- Drives a small tractor's alternator from a cogged V-belt, ISO 4183 section A. The pulley is 83 mm across, which sets the speed ratio.
- Datum: the cooling fan's front face; distances run forward.
- Belt centre at 13.5 mm.
- Shaft: 16.96 mm up to 15.5 mm, then a relief; the M16 × 1.5 thread starts at 18.5 mm.
- Key: 5 mm wide, standing 2 mm out of the shaft, with straight flanks from 1.5 to 10.5 mm.
- Nut 24 mm across flats on a 27.4 mm spring washer, which seats at 18 mm. It clamps pulley and fan with about 15,600 N.
- The fan is thin sheet, held from behind by a 28 mm spacer.
- Loads: 500 N belt pull, 8 N m, 6,000 rpm; must survive 7,200 rpm.
- Works in field dust and splashed water.
- Yearly need: 20,000.

A belt running in field dust grinds its groove, so the pulley is cast iron, which wears slowly and is cheap to sand-cast at 20,000 a year. Speed is no obstacle: at 7,200 rpm the rim runs at 31 m/s, and 7,200 kg/m³ × 31² gives about 7 MPa.

The groove is 13 mm wide at the rim and 11.5 mm deep, with the 34° that section A asks for on small pulleys. Groove and bore are turned in one chucking so that the belt runs true.

A 5 mm deep dish in front seats washer and nut further back, which shortens the shaft. Behind, a 32 mm hub stands 4 mm out and presses the fan against its spacer.

The keyway is broached 2.3 mm deep, clear of the key's top. At 8 N m the key's flank carries 8,000 / 8.5 / (9 × 2) = 52 MPa, which cast iron takes. Paint keeps off rust outside bore and groove; the groove's flanks are rubbed bare by the belt and can rust when the tractor stands.

The part in CadQuery (millimetres):

```python
"""Pulley, drawn about the shaft's axis, Z, which runs rearward; the fan's front face, the brief's datum, lies at z = -18."""

from math import radians, tan
import cadquery as cq

LEAD_IN = 0.5
FRONT_BEARING = (17, 40, 12, 24.4)
KEY_W = 5
KEY_IN_HUB = 2.3
PULLEY_R, PULLEY_FRONT, PULLEY_BACK, PULLEY_HUB_R = 41.5, -41, -22, 16
DISH_R, DISH_FLOOR_R, DISH_FLOOR, DISH_BLEND = 35, 25, -36, 6
GROOVE_W, GROOVE_DEPTH, GROOVE_ANGLE = 13, 11.5, 34  # ISO 4183 section A, for a cogged belt
FAN_Z = -18


def slope(angle):
    return tan(radians(angle))


def outline(points):
    """A face through (u, v) corners; (u, v, radius) is a rounded one."""
    corners = [p[:2] for p in points]
    face = cq.Sketch().polygon(corners + corners[:1])
    for u, v, radius in (p for p in points if len(p) == 3):
        face = face.vertices(cq.selectors.NearestToPointSelector((u, v, 0))).fillet(radius).reset()
    return face


def turned(*points):
    """The solid of revolution of an (r, z) section."""
    return cq.Workplane("XZ").placeSketch(outline(points)).revolve(360, (0, 0, 0), (0, 1, 0))


GROOVE_Z = (PULLEY_FRONT + PULLEY_BACK) / 2
GROOVE_FLOOR_W = GROOVE_W - 2 * GROOVE_DEPTH * slope(GROOVE_ANGLE / 2)

floor_r, bore_r = PULLEY_R - GROOVE_DEPTH, FRONT_BEARING[0] / 2

pulley = turned(
    (bore_r, DISH_FLOOR), (DISH_FLOOR_R, DISH_FLOOR, DISH_BLEND), (DISH_R, PULLEY_FRONT, DISH_BLEND), (PULLEY_R, PULLEY_FRONT, 1),
    (PULLEY_R, PULLEY_BACK, 1), (PULLEY_HUB_R, PULLEY_BACK, 0.8), (PULLEY_HUB_R, FAN_Z), (bore_r + LEAD_IN, FAN_Z), (bore_r, FAN_Z - LEAD_IN),
)
groove = turned(
    (PULLEY_R, GROOVE_Z - GROOVE_W / 2), (floor_r, GROOVE_Z - GROOVE_FLOOR_W / 2), (floor_r, GROOVE_Z + GROOVE_FLOOR_W / 2),
    (PULLEY_R, GROOVE_Z + GROOVE_W / 2),
)
keyway = cq.Workplane("XY", origin=(0, 0, PULLEY_FRONT)).box(
    bore_r + KEY_IN_HUB, KEY_W, -PULLEY_FRONT, centered=(False, True, False)
)

result = pulley.cut(groove).cut(keyway)
```
